- A welder pulls on this to open and close a chuck, often in gloves. It stays on the machine.
- Datum: the chuck's axis, and the underside of the ring that the lever turns.
- That ring has two M6 threads, 8 mm deep, at radius 194 and 224 mm.
- A fixed ring with screws under it reaches out to radius 178 mm.
- Below is the table's top, 18 mm under the datum, out to radius 300 mm.
- A handwheel comes as near as radius 378 mm when the chuck tilts.
- Pull: 300 N sideways at radius 330 mm. Allow the same force up or down, from someone leaning on it.
- Hot spatter and knocks.
- 900 a year.

The hand needs something to hold beyond the table's edge, while the handwheel limits the reach. A tip at radius 337 mm gives 37 mm past the table and keeps 41 mm from the wheel. The inner end stops at 182 mm, 4 mm outside the fixed ring.

A flat bar shape of 30 × 8 mm fits the 18 mm gap with 10 mm left underneath. Sideways pull hardly stresses it. Leaning on it is worse: 300 N × 106 mm at the outer screw, where the countersink leaves about 16.6 mm of width, gives 180 MPa. S355 has room for that where milder steel would have less.

It's laser-cut, with the tip's corners rounded to 12 mm for the hand. Both M6 holes are countersunk from below, so no screw head catches on the table or a glove.

A bare hand may pull with 300 N, and edges left sharp by the laser would dig into it. So a radius cutter rounds the upper and lower edges to 2 mm along the outer 90 mm and round the tip. The rounding stops 23 mm short of the outer screw, so it takes nothing more from the width that the countersink leaves there, where leaning on the bar stresses it most.

The part in FreeCAD (millimetres):

```python
"""Lever. x = 0 is its inner end, 182 mm from the chuck's axis; z = 0 is its underside, 8 mm below the ring's."""

import FreeCAD as App
import Part
from FreeCAD import Vector

CLEAR = {4: 4.5, 5: 5.5, 6: 6.6, 8: 9, 10: 11}
SINK = 2.24  # ISO 10642 head over thread
LEVER_W, LEVER_T, LEVER_ROOT, LEVER_TIP, LEVER_SCREW_R = 30, 8, 182, 337, (194, 224)
LEVER_GRIP, LEVER_EDGE = 90, 2  # the outer length that a hand pulls on, and the rounding of its edges


def sunk_hole(d, depth, at):
    head = SINK * d / 2
    return [Part.makeCylinder(CLEAR[d] / 2, depth, at), Part.makeCone(head, 0, head, at)]


length = LEVER_TIP - LEVER_ROOT
root = length - LEVER_GRIP  # keeps its square edges

lever = Part.makeBox(LEVER_GRIP, LEVER_W, LEVER_T, Vector(root, -LEVER_W / 2, 0))
corners = [e for e in lever.Edges if e.BoundBox.ZLength > LEVER_T / 2 and e.CenterOfMass.x > length - 1]
lever = lever.makeFillet(0.4 * LEVER_W, corners)
edges = [e for e in lever.Edges if e.BoundBox.ZLength < LEVER_T / 2 and e.CenterOfMass.x > root + 1]
lever = lever.makeFillet(LEVER_EDGE, edges)
lever = lever.fuse(Part.makeBox(root, LEVER_W, LEVER_T, Vector(0, -LEVER_W / 2, 0))).removeSplitter()
for r in LEVER_SCREW_R:
    for tool in sunk_hole(6, LEVER_T, Vector(r - LEVER_ROOT, 0, 0)):
        lever = lever.cut(tool)

result = lever
Part.show(result)
```
